Two swing arms hang on one pin that runs through a fixed sleeve. Measured from the sleeve's middle, each arm is a 20 mm plate from 86 to 106 mm with a 25 mm bore, and each bronze bush lies from 53 to 86 mm with a bore of about 25.03 mm once pressed in. The pin stays still in the arms, held by an M8 set screw in each, and turns ±3.5° in the greased bushes. One end must be closed by a bought washer, 35 mm across with a 13 mm hole, under an M12 screw, and tightening that screw must not squeeze the arms together. When the suspension reaches its stop, the pivot takes 18 kN, half at each arm. Production is 200 a year, for outdoor use.

Each arm pushes with 9 kN about 27 mm from the middle of its bush. That bends the pin to 9,000 × 27 / 1,523 = 160 MPa, well within quenched and tempered 42CrMo4, which also resists the set screws' points. The pin is turned from bar and zinc plated against rain.

Its shank is 24.94 mm, which slides through the 25 mm arm bores and leaves about 0.09 mm for grease in the bushes. A 32 × 5 mm head stops it at one side.

The arms measure 212 mm over their outer faces and the shank is 212.5 mm long. The washer therefore tightens against the pin's end and leaves the arms 0.5 mm free. The M12 thread is 24 mm deep, and a 1 mm chamfer leads the pin in.

The part in CadQuery (millimetres):

```python
"""Pivot pin. Its head bears on z = 0, the outer face of one arm; the sleeve's middle is at z = -106."""

import cadquery as cq

RUN = 0.06
PITCH = {4: 0.7, 5: 0.8, 6: 1, 8: 1.25, 10: 1.5, 12: 1.75}
PIN_TAP = 24
SIDE_T = 20
ARM_X = 86
PIN_D = 25
PIN_HEAD_D = 32
PIN_HEAD_H = 5
PIVOT_PLAY = 0.5


def tapped(d, depth):
    """A blind tapped hole from z = 0 down, with its tap drill two pitches deeper."""
    core, end = round(d - PITCH[d] + 0.01, 1) / 2, -depth - 2 * PITCH[d]
    return (
        cq.Workplane("XZ")
        .polyline([(0, 0), (d / 2, 0), (d / 2, -depth), (core, -depth), (core, end), (0, end - 0.36 * core)])
        .close()
        .revolve(360, (0, 0), (0, 1))
    )


length = 2 * (ARM_X + SIDE_T) + PIVOT_PLAY

r = (PIN_D - RUN) / 2
head = cq.Workplane("XY").circle(PIN_HEAD_D / 2).extrude(PIN_HEAD_H).faces(">Z").edges().chamfer(1)
shank = cq.Workplane("XY").circle(r).extrude(-length).faces("<Z").edges().chamfer(1)
hole = tapped(12, PIN_TAP).rotate((0, 0, 0), (1, 0, 0), 180).translate((0, 0, -length))

result = head.union(shank).cut(hole)
```
